- Joins a robot's elbow drive to its forearm drive; every kilogram loads the shoulder.
- Datum: elbow axis y, x rearward, z up; upper arm on the −y side.
- Elbow reducer: seat y −44, spigot 130 × 24, twelve M8 on 145. Its motor: face y 4, pilot 95, four M8 on 115, screws 13 into the housing. Grease between them.
- Forearm reducer: axis at z 190, seat x −303, spigot 115 × 32.5, twelve M5 on 132. Its motor, 60 square, 121 long, lies 58 below that axis; the belt needs tensioning.
- Cable entry: face y 87 at x −170, z 190; hole 52.
- Two stop buffers, 38 long, strike a lug between them with 15 kN; their middles then lie at radius 96, y −57, at 201° and 247° from x towards z, and their ends 19 nearer the lug.
- Wire feeder on top: four M6, 98 × 34.
- Peaks: elbow 1029 N·m, forearm 216 N·m.
- The 241 kg robot hangs here from one M16 eye bolt, with the base joint pinned at zero, the upper arm upright and the forearm 80° below level; the pull then lies 10° from x towards z.
- IP54; 200 a year.

Two drives at right angles, a room for motor and belt, and little weight: I choose a cored sand casting in A356, tempered to T6.

A barrel of 82 mm radius with 9 mm walls holds the forearm drive. Inside, an arched shelf carries the motor's plate, and a jack screw from above pushes that plate down to tension the belt. The barrel opens to the rear for service.

A web 84 mm thick leads down to the elbow boss. A pocket from the far side leaves a 12 mm floor, which saves metal where little is needed. Between the elbow's reducer and motor 48 − 32 = 16 mm of wall remain, enough for 13 mm of M8 thread. These four holes go through to the grease, outside the pilot's O-ring, so thread lock must seal their screws. The twelve M8 share 1029 / 0.0725 = 14.2 kN, or 1.2 kN each.

The stop lug is cast on the arm's side, its flanks square to the buffers. Behind the elbow axis a milled boss takes the eye bolt with 27 mm of thread, for a pull of 2.4 kN. It faces rearward, so the robot is lifted only in the pose given: with the forearm level, the eye would be pulled square to its screw.

The model, in FreeCAD:

```python
"""Elbow housing."""

import math
import FreeCAD as App
import Part
from FreeCAD import Vector

ELBOW_RISE = 190  # J3 to the forearm axis
J3_RANGE = (-80, 190)
OVERRUN = 2
DRAFT, STOCK, BLEND = 1.5, 2.5, 3  # of castings; those of aluminium are tempered to T6
LEAD = 0.5  # lead-in chamfer of bores and spigots
GROOVE = {1.5: (2, 1.2), 2: (2.7, 1.5), 2.5: (3, 2)}  # for an O-ring's cord: width and depth
SEAL_LEAD = 1  # lead-in of a bore that an O-ring slides into
PITCH = {3: 0.5, 4: 0.7, 5: 0.8, 6: 1, 8: 1.25, 10: 1.5, 12: 1.75, 16: 2}
TAP_DRILL = {3: 2.5, 4: 3.3, 5: 4.2, 6: 5, 8: 6.8, 10: 8.5, 12: 10.2, 16: 14}
POINT = 0.3  # height of a drill's point over its diameter


def sin(degrees):
    return math.sin(math.radians(degrees))


def cos(degrees):
    return math.cos(math.radians(degrees))


def tan(degrees):
    return math.tan(math.radians(degrees))


def polar(r, angle):
    return (r * cos(angle), r * sin(angle))


def ring(circle, count, start=0):
    return [polar(circle / 2, start + 360 * k / count) for k in range(count)]


SLOPE = tan(DRAFT)
J3_SERVO_PILOT, J3_SERVO_CIRCLE, J3_SERVO_SCREW = 95, 115, 8
J3_UNIT_SPIGOT, J3_UNIT_DEPTH = 130, 24
J4_UNIT_SPIGOT, J4_UNIT_DEPTH = 115, 32.5
J3_CASE = (8, ring(145, 12, 15), 19.5)  # bolts: size, spots, depth
J4_CASE = (5, ring(132, 12, 15), 11)
PLUG = 10
PILOT_CORD = 1.5
BUFFER_OUTSIDE, BUFFER_LONG = 12, 38
BUFFER_RIM = 1.5  # spreads the load on the lug: how far it stands out
STOP_INNER, STOP_OUTER, STOP_HEIGHT, STOP_ANGLE, STOP_HALF = 88, 108, 57, 259, 20
PORT_HOLE = 52
PORT_PAD = (92, 64)
PORT = (5, [(-36, 0), (36, 0)], 8)
GREASE_GAP = 4
RELIEF_DEEP = 3
BARREL_R, BARREL_FRONT, BARREL_REAR, BARREL_WALL = 82, -303, -98, 9
WEB = [(-92, -38, 40), (-273, 87, 5), (-273, 160, 5), (-94, 160, 4), (-94, 90, 2), (72, 90, 5), (72, 64, 3)]  # x, z and radius of its corners
WEB_HALF, WEB_BLEND, J3_BOSS_R = 42, 8, 92
WEB_POCKET, WEB_FLOOR = [(-222, 68), (-106, -12), (-106, 84), (-222, 84)], 12
ARCH_ROOM = (36, 18)  # cores out the arch from the web's pocket: diameter and depth
WEB_PADS = [(-32, 58, 94, 30), (46, 64, 98, 28)]  # a strip and a lug on top of the web: x from, to, top, half width
NOSE_POCKET, NOSE_CORNER, NOSE_Z, NOSE_FLOOR = (60, 28), 9.5, 77, -252
KEEL = (-250, -190, 46, 90, 20)  # x from, to, z from, to, half width
BLOCK_X, BLOCK_Z, BLOCK_Y = (-198, -128), (160, 232), 84  # ribbed block on the arm's side
RIB_W, RIB_FOOT, RIB_Y = 12, 48, 78
BUMP, BUMP_BOSS = (-164, 44, 70, 22), (32, 62)  # x, z, length, height; radius and z of the arch on it
PAD_X, PAD_LONG, PAD_HALF, PAD_HIGH = (-212, -114), 18, 27, 7
PAD_BOLTS = (6, [(x, y) for x in PAD_X for y in (-17, 17)], 9)  # for a wire feeder
J3_SEAT_Y, J3_SEAT_R, J3_MOTOR_Y, J3_RECESS_R, J3_SPOT = -44, 81, 4, 76, 144
J3_PLUGS = [(0, 59), (0, -59)]
ELBOW_PORT = (-170, 87)
TWIN_AT = (-112, 150)
TWIN = (18, 34)
TWIN_SCREW = (5, [(0, 0)], 10)
SIGHT_AT, SIGHT_BOSS, SIGHT_DEEP = (-254, 82, 158), 44, 30  # a plugged hole through which the J4 belt is led on and its tension is read
SIGHT_THREAD = (32, 1.5, 10)
JACK_SIZE, JACK_DEPTH, JACK_BOSS = 6, 19, (16, 11)  # a set screw from above pushes the J4 motor's plate down to tension the belt
EYE_X, EYE_Y, EYE_PAD, EYE_BOLT = 108, -8, (42, 40), (16, [(0, 0)], 31)  # its seat; the pad's width and half thickness
HATCH_R, HATCH_HALF, HATCH_DROP, HATCH_LIP = 62, 34, 90, 14  # opening behind the rear plate
CHANNEL_DROP = 93  # floor under the J4 motor: clears its slots' whole travel and the core's shift
REAR_DROP = 95
REAR_BOLTS = (4, [polar(72, a) for a in (-40, 25, 90, 155, 220)], 9)
J4_SHELF, SHELF_BORE, SHELF_DROP, SHELF_SPOT = 57.5, 76, 10, 124  # carries the J4 motor's plate, so far behind the reducer's seat
J4_PLATE_THICK = 6
J4_PLATE = (5, [polar(49, a) for a in (0, 60, 120, 180)], 11)
X, Y, Z = Vector(1, 0, 0), Vector(0, 1, 0), Vector(0, 0, 1)


def face(origin, normal, x_dir=X):
    return App.Placement(Vector(*origin), App.Rotation(x_dir, normal.cross(x_dir), normal, "ZXY"))


def offset(on, by, spot=(0, 0)):
    """Moves a face along its normal, and to a spot on it."""
    return on * App.Placement(Vector(spot[0], spot[1], by), App.Rotation())


XZ = face((0, 0, 0), -Y)
ELBOW_NEAR, ELBOW_FAR = face((0, J3_SEAT_Y, 0), -Y), face((0, J3_MOTOR_Y, 0), Y)
ELBOW_FRONT, ELBOW_REAR = face((BARREL_FRONT, 0, ELBOW_RISE), -X, -Y), face((BARREL_REAR, 0, ELBOW_RISE), X, Y)
ELBOW_PORT_FACE, ELBOW_TWIN, ELBOW_SIGHT = face((*ELBOW_PORT, ELBOW_RISE), Y), face((TWIN_AT[0], ELBOW_PORT[1], TWIN_AT[1]), Y), face(SIGHT_AT, Y)
ELBOW_EYE = face((EYE_X, EYE_Y, 0), X, Y)
ELBOW_JACK = face((BARREL_FRONT + J4_SHELF + J4_PLATE_THICK / 2, 0, ELBOW_RISE + BARREL_R), Z)
ELBOW_SHELF, ELBOW_TOP = face((BARREL_FRONT + J4_SHELF, 0, ELBOW_RISE), X, Y), face((0, 0, ELBOW_RISE + BARREL_R + PAD_HIGH), Z)
ZERO = 6
ELBOW_ZERO = (ELBOW_NEAR, 35, 86, 98, 5)  # its face, and there its direction and the radii between which the cutter runs; depth
BARREL_ZERO = (ELBOW_FRONT, 180, 79, 88, 6)
J3_LUG = (90 + J3_RANGE[1] + OVERRUN + STOP_ANGLE + STOP_HALF, 450 + J3_RANGE[0] - OVERRUN + STOP_ANGLE - STOP_HALF)


def line(a, b):
    return Part.LineSegment(a, b).toShape()


def arc(a, b, c):
    return Part.Arc(a, b, c).toShape()


def inward(a, b):
    """Unit normal to the left of the way from a to b."""
    along = (b - a).normalize()
    return Vector(-along.y, along.x, 0)


def outline(points, radius=0, inset=0):
    """A polygon with rounded corners; a corner may bring its own radius."""
    if sum(a[0] * b[1] - a[1] * b[0] for a, b in zip(points, [*points[1:], points[0]])) < 0:
        points = points[::-1]
    spots = [Vector(point[0], point[1], 0) for point in points]
    runs = []
    for k, point in enumerate(points):
        before, after = inward(spots[k - 1], spots[k]), inward(spots[k], spots[(k + 1) % len(spots)])
        middle = before + after
        reach = 1 + before.dot(after)
        r = point[2] if len(point) > 2 else radius
        if r:
            if before.cross(after).z < 0:  # a hollow corner
                r = -r
            centre = spots[k] + middle * (r / reach)
            middle.normalize()
            runs.append([centre + normal * (inset - r) for normal in (before, middle, after)])
        else:
            runs.append([spots[k] + middle * (inset / reach)])
    edges = []
    for run, following in zip(runs, [*runs[1:], runs[0]]):
        if len(run) == 3:
            edges.append(arc(*run))
        edges.append(line(run[-1], following[0]))
    return Part.Wire(edges)


def tangent(point, radius, side):
    """Where a line from the point touches a circle; side 1 is anticlockwise from the point."""
    x, y = point[:2]
    return polar(radius, math.degrees(math.atan2(y, x) + side * math.acos(radius / math.hypot(x, y))))


def round_ended(points, radius):
    """Corners (x, y, radius) in clockwise order, closed by a tangent arc about the origin."""
    start, end = tangent(points[0], radius, 1), tangent(points[-1], radius, -1)
    reach = 1 + (start[0] * end[0] + start[1] * end[1]) / radius**2
    return [*points, ((start[0] + end[0]) / reach, (start[1] + end[1]) / reach, radius)]


def pad(size, radius=0, centre=(0, 0), inset=0):
    x, y = size[0] / 2, size[1] / 2
    return outline([(centre[0] + a, centre[1] + b) for a, b in [(x, y), (-x, y), (-x, -y), (x, -y)]], radius, inset)


def stadium(size, centre=(0, 0), angle=0, inset=0):
    middle = Vector(centre[0], centre[1], 0)
    along, across = Vector(cos(angle), sin(angle), 0), Vector(-sin(angle), cos(angle), 0)
    half, r = (size[0] - size[1]) / 2, size[1] / 2 - inset
    a, b = middle + along * half - across * r, middle + along * half + across * r
    c, d = middle - along * half + across * r, middle - along * half - across * r
    return Part.Wire([arc(a, middle + along * (half + r), b), line(b, c), arc(c, middle - along * (half + r), d), line(d, a)])


def turn(points, on):
    """Revolves an outline of radii and heights about the face's normal."""
    profile = Part.Face(Part.makePolygon([Vector(0, -r, h) for r, h in [*points, points[0]]]))
    return profile.revolve(Vector(0, 0, 0), Z, 360).transformed(on.toMatrix())


def prism(sketch, on, height):
    """Extrudes a sketch from a face; a negative height goes into the face."""
    return Part.Face(sketch).extrude(Vector(0, 0, height)).transformed(on.toMatrix())


def drafted(on, height, draft, draw, *sizes):
    """Raises a sketch from a face, narrowing by the draft."""
    foot, head = draw(*sizes), draw(*sizes, inset=height * tan(draft))
    head.translate(Vector(0, 0, height))
    return Part.makeLoft([foot, head], True, True).transformed(on.toMatrix())


def both_ways(half, draft, draw, *sizes):
    """Raises a sketch to each side of the parting, with draft."""
    sections = []
    for height in (-half, 0, half):
        section = draw(*sizes, inset=abs(height) * tan(draft))
        section.translate(Vector(0, 0, height))
        sections.append(section)
    return Part.makeLoft(sections, True, True).transformed(XZ.toMatrix())


def port_pad(on, height):
    """The raised seat of a cable entry."""
    return drafted(offset(on, -height), height, DRAFT, stadium, [size + 2 * SLOPE * height for size in PORT_PAD])


def holes(on, spots, points):
    """One revolved outline at each place."""
    return Part.makeCompound([turn(points, offset(on, 0, spot)) for spot in spots])


def drill(on, spots, d, depth):
    return holes(on, spots, [(0, 0), (d / 2, 0), (d / 2, -depth), (0, -depth)])


def bore(on, d, depth, lead=LEAD):
    return turn([(0, 0), (d / 2 + lead, 0), (d / 2, -lead), (d / 2, -depth), (0, -depth)], on)


def sealed_bore(on, d, depth):
    """A pilot whose mouth takes an O-ring under the flange."""
    wide, deep = GROOVE[PILOT_CORD]
    r = d / 2
    return turn([(0, 0), (r + wide, 0), (r + wide, -deep), (r + LEAD, -deep), (r, -deep - LEAD), (r, -depth), (0, -depth)], on)


def tap(on, bolts):
    """Blind threads, drilled three pitches deeper."""
    size, spots, depth = bolts
    core, deep = TAP_DRILL[size], depth + 3 * PITCH[size]
    return holes(on, spots, [(0, 0), (size / 2, 0), (size / 2, -depth), (core / 2, -depth), (core / 2, -deep), (0, -deep - POINT * core)])


def sector(inner, outer, start, end):
    a, b, c = [Vector(*polar(outer, angle), 0) for angle in (start, (start + end) / 2, end)]
    d, e, f = [Vector(*polar(inner, angle), 0) for angle in (end, (start + end) / 2, start)]
    return Part.Wire([arc(a, b, c), line(c, d), arc(d, e, f), line(f, a)])


def ray_slot(wide, angle, start, end):
    """A slot along a radius, between the middles of its round ends."""
    return stadium((end - start + wide, wide), polar((start + end) / 2, angle), angle)


def stop_lug(angles, on):
    """Cast on a face that looks toward the arm; its flanks lie square to the buffers that meet them."""
    high = STOP_HEIGHT + BUFFER_OUTSIDE / 2 + BUFFER_RIM
    back = BUFFER_LONG / 2 - SLOPE * STOP_HEIGHT  # the flanks are set back, parallel to the radii
    band = turn([(STOP_INNER, 0), (STOP_OUTER, 0), (STOP_OUTER - SLOPE * high, high), (STOP_INNER + SLOPE * high, high)], on)
    x, y = polar(back / sin((angles[1] - angles[0]) / 2), sum(angles) / 2)
    far = [polar(2 * STOP_OUTER, angle) for angle in angles]
    return band.common(drafted(on, high, DRAFT, outline, [(x, y), *[(x + a, y + b) for a, b in far]]))


def notch(on, angle, start, end, deep):
    return prism(ray_slot(ZERO, angle, start, end), on, -deep)


def motor_recess(r, high=100):
    """Cast round a motor's flange."""
    return [(0, STOCK), (r - 2, STOCK), (r, STOCK + 2), (r + 1.5 * SLOPE * high, high), (0, high)]


def shelf():
    """An arch over the J4 pulley."""
    outer, inner = BARREL_R - BARREL_WALL / 2, SHELF_BORE / 2
    x, y = math.sqrt(outer**2 - SHELF_DROP**2), math.sqrt(inner**2 - SHELF_DROP**2)
    a, b = Vector(x, -SHELF_DROP, 0), Vector(-x, -SHELF_DROP, 0)
    c, d = Vector(-y, -SHELF_DROP, 0), Vector(y, -SHELF_DROP, 0)
    return Part.Wire([arc(a, Vector(0, outer, 0), b), line(b, c), arc(c, Vector(0, inner, 0), d), line(d, a)])


def saddle():
    """Blends the barrel into the web."""
    r, half = BARREL_R - 0.2, WEB_HALF - 0.2
    centre = Vector(half + WEB_BLEND, -math.sqrt((r + WEB_BLEND) ** 2 - (half + WEB_BLEND) ** 2), 0)
    low, high = Vector(half, centre.y, 0), centre * (r / (r + WEB_BLEND))
    middle = centre + ((low + high) * 0.5 - centre).normalize() * WEB_BLEND
    foot = Vector(half, -REAR_DROP, 0)
    low_2, middle_2, high_2, foot_2 = [Vector(-p.x, p.y, 0) for p in (low, middle, high, foot)]
    return Part.Wire([
        arc(low, middle, high),
        arc(high, Vector(0, r, 0), high_2),
        arc(high_2, middle_2, low_2),
        line(low_2, foot_2),
        line(foot_2, foot),
        line(foot, low),
    ])


def elbow_blank():
    long = BARREL_REAR - BARREL_FRONT
    (x0, x1), (z0, z1) = BLOCK_X, BLOCK_Z
    lumps = [
        both_ways(WEB_HALF, 1.2, outline, round_ended(WEB, J3_BOSS_R)),
        turn([(0, 0), (BARREL_R, 0), (BARREL_R, -long), (0, -long)], ELBOW_FRONT),
        prism(saddle(), ELBOW_REAR, WEB[1][0] + WEB[1][2] - BARREL_REAR),
        both_ways(KEEL[4], DRAFT, pad, (KEEL[1] - KEEL[0], KEEL[3] - KEEL[2]), 3, ((KEEL[0] + KEEL[1]) / 2, (KEEL[2] + KEEL[3]) / 2)),
    ]
    for x in PAD_X:  # round-ended pads for a wire feeder
        feeder = both_ways(PAD_HALF + 1, DRAFT, pad, (PAD_LONG, 30), 2, (x, ELBOW_RISE + BARREL_R + PAD_HIGH - 15))
        lumps.append(feeder.common(prism(stadium((2 * PAD_HALF, PAD_LONG + 1), (x, 0), 90), offset(ELBOW_TOP, 1), -32)))
    for start, end, top, half in WEB_PADS:
        lumps.append(both_ways(half, DRAFT, pad, (end - start, 16), 2, ((start + end) / 2, top - 8)))
    eye = both_ways(EYE_PAD[1], DRAFT, pad, (EYE_X, EYE_PAD[0]), 3, (EYE_X / 2 + 4, 0))  # seat of the eye bolt
    lumps.append(eye.cut(prism(pad((120, 120)), ELBOW_EYE, 10)))
    lumps.append(stop_lug(J3_LUG, XZ))
    side = offset(XZ, WEB_HALF - 12)
    lumps.append(drafted(side, BLOCK_Y - WEB_HALF + 12, DRAFT, pad, (x1 - x0, z1 - z0), 5, ((x0 + x1) / 2, (z0 + z1) / 2)))
    for x in (x0 + RIB_W / 2 + 0.5, x1 - RIB_W / 2 - 0.5):
        lumps.append(drafted(side, RIB_Y - WEB_HALF + 12, DRAFT, pad, (RIB_W, z0 - RIB_FOOT + 20), 3, (x, (z0 + RIB_FOOT) / 2 + 10)))
    lumps.append(drafted(side, RIB_Y - WEB_HALF + 15, DRAFT, stadium, BUMP[2:], BUMP[:2]))
    r, middle = BUMP_BOSS[0], (x0 + x1) / 2
    arch = turn([(0, 0), (r, 0), (r - 30 * SLOPE, 30), (0, 30)], offset(side, 0, (middle, BUMP_BOSS[1])))
    lumps.append(arch.common(drafted(side, 30, DRAFT, pad, (3 * r, 2 * r), 0, (middle, BUMP[1] + r))))
    lumps.append(turn([(0, 0), (J3_SEAT_R, 0), (J3_SEAT_R + 1, -5), (0, -5)], ELBOW_NEAR))  # seat of the J3 reducer
    lumps.append(port_pad(ELBOW_PORT_FACE, 20))
    lumps.append(drafted(offset(ELBOW_TWIN, -40), 40, DRAFT, pad, [size + 4 for size in TWIN], 4))
    lumps.append(turn([(0, 2), (SIGHT_BOSS / 2, 2), (SIGHT_BOSS / 2 + 1, -SIGHT_DEEP), (0, -SIGHT_DEEP)], ELBOW_SIGHT))
    blank = lumps[0]
    for lump in lumps[1:]:
        blank = blank.fuse(lump)
    return blank.cut(turn(motor_recess(J3_RECESS_R), ELBOW_FAR)).removeSplitter()


def elbow_room():
    """Room of the J4 motor and belt."""
    inner, deep = BARREL_R - BARREL_WALL, BARREL_REAR - BARREL_FRONT - J4_UNIT_DEPTH
    room = turn([(0, 0), (HATCH_R, 0), (HATCH_R, -HATCH_LIP), (inner, -HATCH_LIP - 10), (inner, -deep), (0, -deep)], ELBOW_REAR)
    room = room.fuse(prism(pad((2 * HATCH_HALF, HATCH_DROP), 4, (0, -HATCH_DROP / 2)), ELBOW_REAR, -HATCH_LIP))
    room = room.fuse(prism(pad((2 * HATCH_HALF, CHANNEL_DROP), 4, (0, -CHANNEL_DROP / 2)), offset(ELBOW_REAR, -HATCH_LIP), 4 + HATCH_LIP - deep))
    room = room.cut(prism(pad((JACK_BOSS[0], JACK_DEPTH), 3, (0, BARREL_R - JACK_DEPTH / 2)), ELBOW_SHELF, JACK_BOSS[1]))
    room = room.cut(prism(shelf(), offset(ELBOW_SHELF, STOCK), J4_UNIT_DEPTH - J4_SHELF - STOCK))
    room = room.fuse(prism(sector(1, J4_UNIT_SPIGOT / 2 + 1, -20, 200), offset(ELBOW_SHELF, J4_UNIT_DEPTH - J4_SHELF), RELIEF_DEEP))
    room = room.fuse(turn([(0, 0), (PORT_HOLE / 2, 0), (PORT_HOLE / 2, -22), (0, -22)], ELBOW_PORT_FACE))
    return room.removeSplitter()


def web_pocket():
    """Lightens the web from the far side."""
    pocket = drafted(offset(XZ, -WEB_HALF), 2 * WEB_HALF - WEB_FLOOR, 2, outline, WEB_POCKET, 6)
    r, deep = ARCH_ROOM[0] / 2, ARCH_ROOM[1]
    arch = turn([(0, 0), (r, 0), (r - 1, deep - BLEND), (r - 1 - BLEND, deep), (0, deep)], face((sum(BLOCK_X) / 2, WEB_FLOOR - WEB_HALF, BUMP_BOSS[1]), -Y))
    return pocket.fuse(arch)


wall = J3_MOTOR_Y - J3_SEAT_Y
size, pitch, long = SIGHT_THREAD
elbow = elbow_blank()
for tool in [
    elbow_room(),
    web_pocket(),
    drill(offset(ELBOW_SHELF, STOCK), [(0, 0)], SHELF_SPOT, STOCK),
    tap(ELBOW_SHELF, J4_PLATE),
    tap(ELBOW_TOP, PAD_BOLTS),
    tap(ELBOW_EYE, EYE_BOLT),
    prism(pad((2 * BARREL_R, 2 * REAR_DROP + 1)), ELBOW_REAR, 10),
    drill(offset(ELBOW_FAR, STOCK), [(0, 0)], J3_SPOT, STOCK),
    bore(ELBOW_NEAR, J3_UNIT_SPIGOT, J3_UNIT_DEPTH + 2 * GREASE_GAP, SEAL_LEAD),
    tap(ELBOW_NEAR, J3_CASE),
    sealed_bore(ELBOW_FAR, J3_SERVO_PILOT, wall),
    drill(ELBOW_FAR, ring(J3_SERVO_CIRCLE, 4, 45), J3_SERVO_SCREW, wall - J3_UNIT_DEPTH),
    drill(ELBOW_FAR, J3_PLUGS, PLUG, wall - J3_UNIT_DEPTH),
    bore(ELBOW_FRONT, J4_UNIT_SPIGOT, J4_UNIT_DEPTH),
    tap(ELBOW_FRONT, J4_CASE),
    prism(pad(NOSE_POCKET, NOSE_CORNER, (0, NOSE_Z - ELBOW_RISE)), ELBOW_FRONT, BARREL_FRONT - NOSE_FLOOR),
    tap(ELBOW_REAR, REAR_BOLTS),
    tap(ELBOW_PORT_FACE, PORT),
    tap(ELBOW_TWIN, TWIN_SCREW),
    drill(offset(ELBOW_SIGHT, 2), [(0, 0)], SIGHT_BOSS + 2, 2),
    drill(ELBOW_SIGHT, [(0, 0)], size, long + pitch),
    drill(ELBOW_SIGHT, [(0, 0)], size - pitch, SIGHT_DEEP),
    drill(ELBOW_JACK, [(0, 0)], JACK_SIZE, JACK_DEPTH + STOCK),
    notch(*ELBOW_ZERO),
    notch(*BARREL_ZERO),
]:
    elbow = elbow.cut(tool)

result = elbow.removeSplitter()
Part.show(result)
```
